- Upright on the opening side of a glazed guard door, in a frame 997 mm high.
- Datum: mid-height, free edge, outer face.
- Top and bottom: 30 mm square stainless tubes, 2 mm wall, meet it at the corners. The frame must show no open tube ends.
- Handle on the outer face: two M4 screws, 10 mm from the free edge, 75 mm above and below the datum.
- Four small lugs for the pane join the inner edge, 140 and 420 mm above and below.
- The free edge passes its neighbour with a 3 mm gap.
- Load: 300 N outward on the handle while a lock holds only the top of the door.
- Polished, often touched.
- Seven doors a machine: 140 a year.

No open ends may show, so the corners are mitred. That fixes the section: 30 × 30 × 2 mm tube like the cross members, 997 mm along its free edge, cut at 45° at both ends. In 304 it can be welded, ground flush and polished, with no paint for hands to wear off.

With the lock holding only the top, a 300 N pull at mid-height bends the upper end by 300 × 0.4985 = 150 N m at most. The tube's section modulus is 1,890 mm³, so that is 79 MPa, even if the rest of the frame gave no help.

The wall is too thin for threads. Two rivet nuts, countersunk flush, take the handle's screws 150 mm apart. Their 6 mm holes are drilled before welding and let the hot gas out of the closed frame. The lugs need nothing from the tube but a flat side to be welded to.

The model, in build123d:

```python
"""Handle stile."""

from build123d import *

CUT = Mode.SUBTRACT
FLIP = Rot(180, 0, 0)


def at(x=0, y=0, z=0, turn=0):
    return Location((x, y, z), (0, 0, turn))


RIVET_NUTS = {4: (6, 8.7, 4.5), 5: (7, 9.8, 5.5), 6: (9, 11.2, 6.5)}  # hole, length once set, length of thread
LEAD_IN = 0.5
HEIGHT = 1900
FRAME_TOP = 800
DECK_T = 15
DECK = FRAME_TOP + DECK_T
POST, BAR, GUARD_WALL, GUARD_R, ROOF_T, GAP = 40, 30, 2, 2.5, 2, 3
GUARD_TOP = HEIGHT - ROOF_T
GUARD_LOW, GUARD_HIGH = DECK + POST, GUARD_TOP - POST
GATE_H = GUARD_HIGH - GUARD_LOW - 2 * GAP
HANDLE_SCREWS = 150


def span(size):
    return size if isinstance(size, tuple) else (-size / 2, size / 2)


def block(x, y, z, r=0, mode=Mode.ADD, plane=Plane.XY, taper=0):
    """A block over three spans (one number: centred), its upright edges rounded by r."""
    (x0, x1), (y0, y1), (z0, z1) = (sorted(span(s)) for s in (x, y, z))
    with BuildSketch(plane.offset(z0)) as plan:
        with Locations(((x0 + x1) / 2, (y0 + y1) / 2)):
            RectangleRounded(x1 - x0, y1 - y0, r) if r else Rectangle(x1 - x0, y1 - y0)
    extrude(plan.sketch, z1 - z0, taper=taper, mode=mode)


def rod(d, z, points=((0, 0),), mode=Mode.ADD, plane=Plane.XY):
    z0, z1 = sorted(span(z))
    with BuildSketch(plane.offset(z0)) as plan:
        with Locations(*points):
            Circle(d / 2)
    extrude(plan.sketch, z1 - z0, mode=mode)


def hole(d, z, points=((0, 0),), plane=Plane.XY):
    rod(d, z, points, CUT, plane)


def prism(points, z, r=0, mode=Mode.ADD, plane=Plane.XY):
    z0, z1 = sorted(span(z))
    with BuildSketch(plane.offset(z0)) as plan:
        Polygon(*points, align=None)
        if r:
            fillet(plan.vertices(), r)
    extrude(plan.sketch, z1 - z0, dir=plane.z_dir, mode=mode)


def seat(d, z, point=(0, 0), plane=Plane.XY):
    """A bore from z[0] to z[1] with a lead-in at its mouth, z[0]."""
    hole(d, z, [point], plane)
    with Locations(plane.location * Pos(*point, z[0]) * (Rot() if z[1] > z[0] else FLIP)):
        Cone(d / 2 + LEAD_IN, d / 2, LEAD_IN, align=(Align.CENTER, Align.CENTER, Align.MIN), mode=CUT)


def nut_seats(d, z, points, plane=Plane.XY):
    """Holes for flush rivet nuts, countersunk on the face at z[0]."""
    for point in points:
        seat(RIVET_NUTS[d][0], z, point, plane)


def tube(size, wall, r, z, plane=Plane.XY):
    block(size, size, z, r, plane=plane)
    block(size - 2 * wall, size - 2 * wall, z, max(r - wall, 0), CUT, plane)


ACROSS = Plane.XZ  # sketches in x and z; its own z runs along -y


def mitred_bar(length):
    """A door's tube along z, mitred at both ends; its long side lies on x = 0, its outer face on y = 0."""
    tube(BAR, GUARD_WALL, GUARD_R, span(length), Plane(at(BAR / 2, BAR / 2)))
    for s in (-1, 1):
        prism([(-1, s * (length / 2 + 1)), (BAR + 1, s * (length / 2 + 1)), (BAR + 1, s * (length / 2 - BAR - 1))], (-BAR, 0), mode=CUT, plane=ACROSS)


with BuildPart() as stile:
    mitred_bar(GATE_H)
    nut_seats(4, (0, -BAR / 2), [(BAR / 2 - 5, s * HANDLE_SCREWS / 2) for s in (-1, 1)], ACROSS)

result = stile.part
```
